The seat of a standing trainer must move along a 35 mm square steel arm to suit the user, and this part is what runs on the arm. Take the axis of the locking knob as datum. The knob has an M10 thread, and an M6 stop screw sits 75 mm below it; both are threaded in a bar 24 mm wide that is fixed to this part's rear. A seat plate, 220 high and 150 wide, is fixed to its front with its middle 6 mm above the datum. In the highest setting the arm ends 40 mm above the datum. When the seat swings level, the user's 981 N presses square to the plate, at worst 144 mm from its middle. It works indoors, in a run of 200 a year.

A square tube already has the shape that slides on a square arm without turning, so it is only sawn and drilled. The 42 × 42 × 3 mm section is 36 mm wide inside, which leaves half a millimetre on each side of the arm for paint and easy movement. A welded tube has a bead along its inside that can use up this play, so the tube must be ordered with the inner bead removed.

Its length of 120 mm runs from 90 below the datum to 30 above. A user in the middle of the seat then presses 24 mm inside the upper end, and the sleeve doesn't tip. Someone on the very edge sits 120 mm beyond that end: 981 N × 0.12 m = 118 N m, which the sleeve's length turns into about 1 kN at its lower end and 2 kN at its upper.

Only the rear wall is drilled, 11 mm for the knob and 6.6 mm for the stop screw, since the threads are in the bar behind. The front stays whole for the seat plate's weld. S235 suits both welds.

The model, in FreeCAD:

```python
"""Seat sleeve. x runs up the arm and z to the rear; the origin is on the tube's centre line, 25 below the knob's axis."""

import FreeCAD as App
import Part
from FreeCAD import Vector


def box(w, h, wall, r):
    return {"w": w, "h": h, "wall": wall, "r": r}


CLEAR = {3: 3.4, 4: 4.5, 5: 5.5, 6: 6.6, 8: 9, 10: 11}
SLEEVE_Z = 865
KNOB_Z, GUIDE_Z = SLEEVE_Z + 25, SLEEVE_Z - 50
SEAT_SLEEVE = (box(42, 42, 3, 6), -65, 55)


def sawn(section, start, end):
    """A tube along X."""
    bars = []
    for inset in (0, section["wall"]):
        w, h = section["w"] - 2 * inset, section["h"] - 2 * inset
        bar = Part.makeBox(end - start, w, h, Vector(start, -w / 2, -h / 2))
        corners = [e for e in bar.Edges if e.BoundBox.XLength > 1]
        bars.append(bar.makeFillet(section["r"] - inset, corners))
    return bars[0].cut(bars[1])


SEAT_THREADS = [(KNOB_Z, 10), (GUIDE_Z, 6)]

sleeve = sawn(*SEAT_SLEEVE)
for z, d in SEAT_THREADS:
    sleeve = sleeve.cut(Part.makeCylinder(CLEAR[d] / 2, SEAT_SLEEVE[0]["h"], Vector(z - SLEEVE_Z, 0, 0)))

result = sleeve
Part.show(result)
```
